People lift a 15 kg battery in and out of a pallet cart by its lid, several times a week and not gently; this is the box below that lid. Take heights from its underside. It drops into a well of 292 x 158 mm inside, and the lid lies at 156.5. Its contents, squeezed cells with their end plates in a liner, are 287 x 153 mm and must be strapped lengthwise. A plug sits on one end at height 134, with its leads in the middle and M4 screws 48 mm apart. Gas from a failed cell has to escape at the other end, above 128. The lid's legs hang inside the long walls, with M4 threads on one side and 7 mm pegs on the other, at ±70 from the middle and 13 mm below the lid. Make 300 a year.

Cells swell as they age, so the box must hold its length, and it also has to survive being dropped into place. Folded steel does both. DC01 of 1.5 mm is laser cut into three sheets. One is bent up at both ends, and the other two are welded on as long walls, which tie the ends together. Outside it is 290 x 156 mm, 1 mm clear of the well on every side; inside it is 287 mm long and grips the stack.

A single sheet with four sides bent up can't be made on a press brake. The walls are 156.5 mm high and the floor is only 156 mm wide, so while the second long wall is bent, the top of the first runs into the punch. The two long walls are therefore flat sheets, welded corner to corner to the floor as well as to the ends. Only the ends are bent up, 290 mm apart, and the first passes the punch's middle by (290 - 156.5) / √2 = 94 mm.

A jerk of 3 g puts about 440 N through the lid's four fixings, 110 N each. Against a 4 mm screw in a 1.5 mm wall that is only 18 MPa.

One long wall has two 4.5 mm holes for the lid's screws. The other has two 7.5 mm holes, into which the pegs hook. The plug's end has a slot of 36 x 14 mm for the leads and two screw holes. Seven upright slots of 18 x 5 mm in the far end give gas about 590 mm² to leave by.

The part in CadQuery (millimetres):

```python
"""Battery case. Floor and ends are one folded sheet; the flat long walls meet it corner to corner, and the six seams are welded.
Its underside is z = 0; LID_Z, PLUG_Z and CASE_VENT_Z count from the cart's underside, 10 mm lower."""

import cadquery as cq

CLEAR = {3: 3.4, 4: 4.5, 5: 5.5, 6: 6.6, 8: 9, 10: 11, 12: 13.5}
SKID_T = 4
FLOOR_T = 4
FLOOR_TOP = SKID_T + FLOOR_T
LID_Z = 166.5
CASE_L = 290
CASE_W = 156
CASE_T = 1.5
WELL_T = 2
CASE_Z = FLOOR_TOP + WELL_T
CASE_H = LID_Z - CASE_Z
CASE_VENT, CASE_VENTS, CASE_VENT_PITCH, CASE_VENT_Z = (18, 5), 7, 12, 150  # slots in the end away from the plug let a cell's gas out
ANGLE_PITCH = 140
ANGLE_SCREW = 13
PEG_HOLE = 7.5  # two screws draw the lid to the near wall; the heads of two more seat on the far leg, and stand as pegs in the far wall
PLUG_Z = 144
PLUG_PITCH = 48
PLUG_SLOT = (36, 14)

seam = 0.2  # gap at both ends of each long wall, whose foot stands on the floor's edge by as much
end = CASE_L / 2
inside = end - CASE_T
bend = 2 * CASE_T  # outer radius; the inner one is CASE_T

case = (
    cq.Workplane("XZ")
    .moveTo(-end, CASE_H)
    .lineTo(-end, bend)
    .tangentArcPoint((-end + bend, 0), relative=False)
    .lineTo(end - bend, 0)
    .tangentArcPoint((end, bend), relative=False)
    .lineTo(end, CASE_H)
    .lineTo(inside, CASE_H)
    .lineTo(inside, bend)
    .tangentArcPoint((end - bend, CASE_T), relative=False)
    .lineTo(-end + bend, CASE_T)
    .tangentArcPoint((-inside, bend), relative=False)
    .lineTo(-inside, CASE_H)
    .close()
    .extrude(CASE_W / 2 - CASE_T + seam, both=True)
)

side = inside - seam
for y in (CASE_T - CASE_W / 2, CASE_W / 2):
    wall = (
        cq.Workplane("XZ", origin=(0, y, 0))
        .polyline([
            (-side, CASE_H),
            (-side, 2 * CASE_T), (-side + CASE_T, CASE_T),  # clear of the ends' bends
            (side - CASE_T, CASE_T), (side, 2 * CASE_T),
            (side, CASE_H),
        ])
        .close()
        .extrude(CASE_T)
    )
    case = case.union(wall)

for s, hole in ((-1, CLEAR[4]), (1, PEG_HOLE)):
    case = case.cut(
        cq.Workplane("XZ", origin=(0, s * CASE_W / 2, CASE_H - ANGLE_SCREW))
        .pushPoints([(-ANGLE_PITCH / 2, 0), (ANGLE_PITCH / 2, 0)])
        .circle(hole / 2)
        .extrude(s * CASE_T)
    )

plug = (
    cq.Workplane("YZ", origin=(CASE_L / 2, 0, PLUG_Z - CASE_Z))
    .slot2D(*PLUG_SLOT)
    .pushPoints([(-PLUG_PITCH / 2, 0), (PLUG_PITCH / 2, 0)])
    .circle(CLEAR[4] / 2)
    .extrude(-CASE_T)
)
vents = (
    cq.Workplane("YZ", origin=(-CASE_L / 2, 0, CASE_VENT_Z - CASE_Z))
    .rarray(CASE_VENT_PITCH, 1, CASE_VENTS, 1)
    .slot2D(*CASE_VENT, angle=90)
    .extrude(CASE_T)
)

result = case.cut(plug).cut(vents)
```
